Design the moving nose of a round floor robot of 2.35 kg, which hits furniture at 0.25 m/s. From the robot's centre on the floor (y ahead, z up), the fixed body stays within radius 149 mm up to z 30 (151 at its cliff sensors, at 0° and ±58°), with a ledge at z 72.4 out to radius 151, and a cover of radius 152 from z 75.8. Above z 14, its front wall is open from x 37 to 74 on either side, for the springs and switches. Its side walls, radius 160, end at y −1.5, slanting forward 26° toward the middle. A plate of radius 150 to 161 is fixed under the nose at z 11.8, and lets it float 4 mm back or, halfway, 2.9 mm sideways. Its six 2.2 mm screws stand on radius 156.5, at x ±24, ±89.5 and ±154. Two 6 mm springs push at (±59, 145.5, 17.3). Two switch levers wait at (±66.4, 129.7, 25.9) and look 35° outward. Three infrared boards, 34 mm wide, look out at 0° and ±45° between z 54 and 66. Yearly need: 60,000.

It is a half ring of moulded ABS, 2 mm thick, with an outer radius of 161 mm. It draws forward off its core, so spring seats, switch pushers and screw lugs all point along y. Only the lugs' six pilot holes run up from the foot, across the draw: their pins need a slide below, which pulls down before the part comes off.

The pushers' faces are cut square to the levers' 35° directions, so a push from one flank presses that side's lever and only slides along the other. The side boards' view reaches x = 160 × sin 51° = 124 mm at the rim; one opening, 260 × 12 mm, serves all three.

A flange reaches in to radius 147 and hides the gap over the ledge. Its underside rises 5° inward. Pushed fully back, it still passes the ledge's edge by 0.1 mm, which is tight and needs checking on first mouldings. The ends start at y 3.5, with the side wall's slant. That leaves 5 mm for 4 mm of travel. Six lugs take screws from the plate below.

CAD program (CadQuery, mm):

```python
"""Bumper."""

from math import cos, radians, sqrt, tan
import cadquery as cq

WALL = 2.0  # shells
THIN = 1.6  # inner walls and small mouldings
DRAFT = 0.6  # degrees
CORNER = THIN / 2
PLAY = 0.2  # between mouldings that fit or run
SMALL_SCREW = (2.2, 6.5)
SMALL_PILOT = 1.75
SMALL_BOSS = 5.0
BODY_R, HEIGHT = 160.0, 78.0
UNDER = 12.0  # floor clearance
FLOOR = UNDER + WALL
RIM_TOP = 75.0
END_SLANT = 26.0
BUMPER_R, BUMPER_TRAVEL, BUMPER_END = 161.0, 4.0, 3.5
BUMPER_IN = BUMPER_R - WALL
BUMPER_Z, BUMPER_RIM_R = (UNDER - PLAY, RIM_TOP), 157.4  # its rim carries on the shell's
FLANGE_R, FLANGE_Z, FLANGE_SLOPE = 147.0, (73.2, 74.5), 5.0  # the slope is its underside's
WINDOW_HALF = 130.0
WINDOW_Z = (54.0, 66.0)
RETAINER_SCREW_R = 156.5
RETAINER_SCREW_X = (24.0, 89.5, 154.0)
RETURN_X = 59.0
RETURN_Y = (127.0, 145.5)
RETURN_Z = 17.3
RETURN_D = 6.0
BUMP_X, BUMP_Y, BUMP_STAND, BUMP_ANGLE = 46.0, 133.0, 9.0, 35.0  # the right switch, which looks so many degrees outward
BUMP_STROKE = BUMPER_TRAVEL * cos(radians(BUMP_ANGLE))
PUSHER_X = (62.0, 68.6)
PUSHER_T = 2.4
SUB_MICROSWITCH_T = 5.8  # case thickness
LEVER_HINGE = (-5.4, 5.3)
LEVER_L = 24.0
LEVER_TIP_X, LEVER_PRESSED = LEVER_HINGE[0] + LEVER_L, 5.7
LEVER_READY = LEVER_PRESSED + BUMP_STROKE  # on the released bumper: it switches after 1.4 of its 3.3 mm


def lean(height, angle=DRAFT):
    return height * tan(radians(angle))


def block(x, z, length, width, start, end):
    """A rib from y = start to the wall at end, length by width at start and drafted wider from there."""
    growth = 2 * lean(end - start)
    return (
        cq.Workplane("XZ", origin=(x, end, z))
        .rect(length + growth, width + growth)
        .extrude(end - start, taper=DRAFT)
    )


def end_cut(y_at_rim):
    """All that lies ahead of the slanted ends of the skirt, or of the bumper."""
    far, inner = BODY_R + 30, FLANGE_R - 10
    slanted = [(x, y_at_rim + lean(BODY_R - x, END_SLANT)) for x in (inner, far)]
    outline = [*slanted, (far, far), (-far, far), *[(-x, y) for x, y in reversed(slanted)]]
    return cq.Workplane("XY").polyline(outline).close().extrude(HEIGHT)


RETAINER_SCREWS = [(x, sqrt(RETAINER_SCREW_R**2 - x**2)) for x in RETAINER_SCREW_X]  # the right ones

(foot, top), (under, shelf) = BUMPER_Z, FLANGE_Z
root = under - lean(BUMPER_IN - FLANGE_R, FLANGE_SLOPE)
bumper = (
    cq.Workplane("XZ")
    .moveTo(BUMPER_IN, foot)
    .lineTo(BUMPER_R, foot)
    .lineTo(BUMPER_R, top - 2)
    .tangentArcPoint((BUMPER_R - 2, top), relative=False)
    .lineTo(BUMPER_RIM_R, top)
    .lineTo(BUMPER_RIM_R, shelf)
    .lineTo(FLANGE_R, shelf)
    .lineTo(FLANGE_R, under)
    .lineTo(BUMPER_IN, root)
    .close()
    .revolve(180, (0, 0), (0, 1))
)
bumper = bumper.edges("%CIRCLE").filter(lambda e: abs(e.startPoint().z - root) < 0.001).fillet(CORNER)
bumper = bumper.intersect(end_cut(BUMPER_END))
bumper = bumper.edges("%LINE").filter(lambda e: abs(e.Center().z - shelf) < 0.01).fillet(0.6)

# Inside: lugs for the retainer, seats for the springs, pushers for the switches
pusher = block(
    sum(PUSHER_X) / 2, FLOOR + BUMP_STAND + SUB_MICROSWITCH_T / 2,
    PUSHER_X[1] - PUSHER_X[0], PUSHER_T, BUMP_Y - 8, BUMPER_R,
)
# their faces are square to the switches, and wide enough for the sway
lever_room = (
    cq.Workplane("XY", origin=(BUMP_X, BUMP_Y, FLOOR + BUMP_STAND))
    .transformed(rotate=(0, 0, -BUMP_ANGLE))
    .center(LEVER_TIP_X, LEVER_READY - LEVER_L / 2)
    .box(LEVER_L, LEVER_L, LEVER_L)
)
seat_l = BUMPER_R - RETURN_Y[1]
seat_r, pin_r = RETURN_D / 2 + 0.2, RETURN_D / 2 - 1
seat = (
    cq.Workplane("XY", origin=(RETURN_X, RETURN_Y[1], RETURN_Z))
    .polyline([
        (0, -5), (pin_r - lean(5, 3), -5), (pin_r, 0),
        (seat_r, 0), (seat_r + lean(seat_l), seat_l), (0, seat_l),
    ])
    .close()
    .revolve(360, (0, 0), (0, 1))
)
inside = pusher.cut(lever_room).union(seat)
for x, y in RETAINER_SCREWS:
    inside = inside.union(block(x, foot + 3.4, SMALL_BOSS, 7, y - 2.5, y + 25))
inside = inside.intersect(
    cq.Workplane("XY", origin=(0, 0, foot)).circle(BUMPER_R - WALL / 2).extrude(HEIGHT - foot)
)
inside = inside.cut(
    cq.Workplane("XY", origin=(0, 0, foot))
    .pushPoints(RETAINER_SCREWS)
    .circle(SMALL_PILOT / 2)
    .extrude(SMALL_SCREW[1] - 0.8)
)
bumper = bumper.union(inside).union(inside.mirror("YZ"))

window = (
    cq.Workplane("XZ")
    .center(0, sum(WINDOW_Z) / 2)
    .rect(2 * WINDOW_HALF, WINDOW_Z[1] - WINDOW_Z[0])
    .extrude(-BUMPER_R - 1)
    .edges("|Y")
    .fillet(3)
)

result = bumper.cut(window)
```
